Two 4 mm motor leads leave a robot's tool head along its tipping axis, and the head swings 180° each way. This part turns with the head, holds the leads still as far as a tie, and lets each wind from there in a flat coil of its own, about 0.33 m long. Measured outward from the forearm's middle, a ring on the head (16.6 mm bore, 4 mm keyway out to 10 mm radius) lies at 25 to 26.5 mm, with the motor's side behind it at 20 and the leads between; a fixed stub surrounds the way out, 20 mm in bore from 27 to 38, widening to 38 mm by 47 and ending at 54, with screw heads to 56.2; a cover closes the space at 72.8, with 37 mm of free radius. It must go in last, from outside, over leads already in place, whose connectors are fitted afterwards; 400 a year, indoors.

A thin hollow stem, a cup, three flanges and snap tongues in one piece would need a mould with slides. At 400 a year I print it in PA12 powder and tumble it, so that the leads slide.

The stem follows the fixed stub with 0.8 mm of play in its bores and 1.3 mm along its cone. It ends in two tongues that snap behind the ring, and a key turns the spool with the head. The gap between shoulder and catches is 1.9 mm for a ring 1.5 mm thick: powder printing holds ±0.2 mm at best, so with a gap of 1.6 mm some spools would not snap in. The 0.4 mm to spare lets the spool shift only outward, toward the cover, which is 2.9 mm away. The tongues' tips stay 2.6 mm from the motor's side. It is built lying down, so the tongues lie along the layers and bend without splitting.

Outside, three flanges of 71 mm stand 5.6 mm apart. Each is 1.2 mm thick, which leaves chambers 4.4 mm wide: a 4 mm lead can wind there but cannot climb over its neighbour. The first flange clears the screw heads by 1.3 mm.

The 22 mm drum is cut away over 210°, which lets the leads out of the stem. Slots in the rest take a cable tie round both leads.

CAD program (CadQuery, mm):

```python
"""Lead spool. Keyed and snapped into its ring. The two motor leads lie still in its stem, come out beside its drum and are tied to it.
z runs along the tipping axis from the forearm's middle, and outward is -z. The trunnion is the fixed stub."""

import cadquery as cq

TIE_W, TIE_T = 3.6, 1  # cable ties
J5_BEARING, J5_BEARING_X = (25, 37, 7), -34  # 6805
TRUNNION_BORE = 20
TRUNNION_X = -50
TRUNNION_MOUTH = (38, 7)
SPOOL_STEM, SPOOL_DRUM, SPOOL_D, SPOOL_WALL, SPOOL_PLAY = 16.4, 22, 71, 1.5, 0.8  # diameters of the stem, the drum and the flanges, the wall, and the gap to the trunnion's bores
SPOOL_X, SPOOL_PITCH, SPOOL_FLANGE = -57.5, 5.6, 1.2  # the inner face of its first flange, the step to the next, and their thickness
SPOOL_TIE, SPOOL_ARC = 120, (-25, 125)  # the angle from +y at which the leads are tied, and the span of the drum from there
SPOOL_RING_T, SPOOL_KEY = 2, 4  # the ring that turns it
ENCODER_D = 4


def block(xs, ys, zs):
    size = [abs(b - a) for a, b in (xs, ys, zs)]
    return cq.Workplane("XY", origin=(min(xs), min(ys), min(zs))).box(*size, centered=False)


TRUNNION_T = 4
TRUNNION_STEP = TRUNNION_MOUTH[1] - TRUNNION_T
TRUNNION_THROAT = TRUNNION_STEP + (TRUNNION_MOUTH[0] - TRUNNION_BORE) / 2
RING_FRONT = J5_BEARING_X + J5_BEARING[2]
RING_WEB = RING_FRONT + 0.5
RING_BACK = RING_FRONT + SPOOL_RING_T
SPOOL_END, COIL_LAYERS = SPOOL_X - 2 * SPOOL_PITCH - SPOOL_FLANGE, [SPOOL_X - SPOOL_FLANGE / 2 - (k + 0.5) * SPOOL_PITCH for k in range(2)]
SPOOL_BUNDLE = (SPOOL_WALL + ENCODER_D + 0.4, SPOOL_PITCH + ENCODER_D)  # what the tie goes round: the drum's wall and both leads


def annulus(bore, outside, z0, z1):
    return cq.Workplane("XY", origin=(0, 0, z0)).circle(outside / 2).circle(bore / 2).extrude(z1 - z0)


stem, neck, cup = SPOOL_STEM / 2, TRUNNION_BORE / 2 - SPOOL_PLAY, TRUNNION_MOUTH[0] / 2 - SPOOL_PLAY
throat, mouth, catch, tongue = TRUNNION_X + TRUNNION_THROAT - 1, TRUNNION_X + TRUNNION_STEP - 1, RING_BACK + 0.4, 3  # the catches stand 0.4 behind the ring, since printing holds 0.2 at best

spool = annulus(SPOOL_DRUM - 2 * SPOOL_WALL, SPOOL_DRUM, SPOOL_END, SPOOL_X)
for k in range(3):
    spool = spool.union(annulus(SPOOL_DRUM - SPOOL_WALL, SPOOL_D, SPOOL_X - k * SPOOL_PITCH - SPOOL_FLANGE, SPOOL_X - k * SPOOL_PITCH))

window = (
    cq.Workplane("XY", origin=(0, 0, SPOOL_END))
    .cylinder(SPOOL_X - SPOOL_END, cup - SPOOL_WALL, angle=360 - SPOOL_ARC[1] + SPOOL_ARC[0], centered=(True, True, False))
    .rotate((0, 0, 0), (0, 0, 1), 90 + SPOOL_TIE + SPOOL_ARC[1])
)
tie = (
    cq.Workplane("XZ", origin=((SPOOL_DRUM - SPOOL_WALL + ENCODER_D) / 2, 0, sum(COIL_LAYERS) / 2))
    .rect(SPOOL_BUNDLE[0] + 3 * TIE_T, 3 * SPOOL_PITCH)
    .moveTo(-ENCODER_D / 2, 0)
    .rect(SPOOL_WALL + 0.4, SPOOL_BUNDLE[1])
    .extrude(TIE_W / 2 + 0.3, both=True)
    .rotate((0, 0, 0), (0, 0, 1), 90 + SPOOL_TIE)
)
spool = spool.cut(window).cut(tie)

points = [(stem - 1.3, catch + 2), (stem - 0.3, catch + 2), (stem + 0.55, catch + 0.4), (stem + 0.55, catch), (stem, catch), (stem, RING_WEB), (neck, RING_WEB), (neck, throat), (cup, mouth), (cup, SPOOL_X),
          (cup - SPOOL_WALL, SPOOL_X), (cup - SPOOL_WALL, mouth - 0.6), (neck - SPOOL_WALL, throat - 0.6), (stem - 1.3, RING_WEB - 1)]
profile = (
    cq.Sketch()
    .polygon(points + points[:1])
    .vertices(cq.selectors.NearestToPointSelector((neck - SPOOL_WALL, throat - 0.6, 0)))
    .fillet(5)
)
spool = spool.union(cq.Workplane("XZ").placeSketch(profile).revolve(360, (0, 0, 0), (0, 1, 0)))

for side in (1, -1):
    spool = spool.cut(block((side * tongue, side * (tongue + 1)), (-cup, cup), (throat + 2, catch + 2)))
    spool = spool.cut(block((side * tongue, side * cup), (-cup, cup), (RING_BACK, catch + 2)))
spool = spool.union(block((stem - 1, neck + SPOOL_PLAY / 2), (0.1 - SPOOL_KEY / 2, SPOOL_KEY / 2 - 0.1), (RING_WEB, RING_BACK)))

result = spool
```
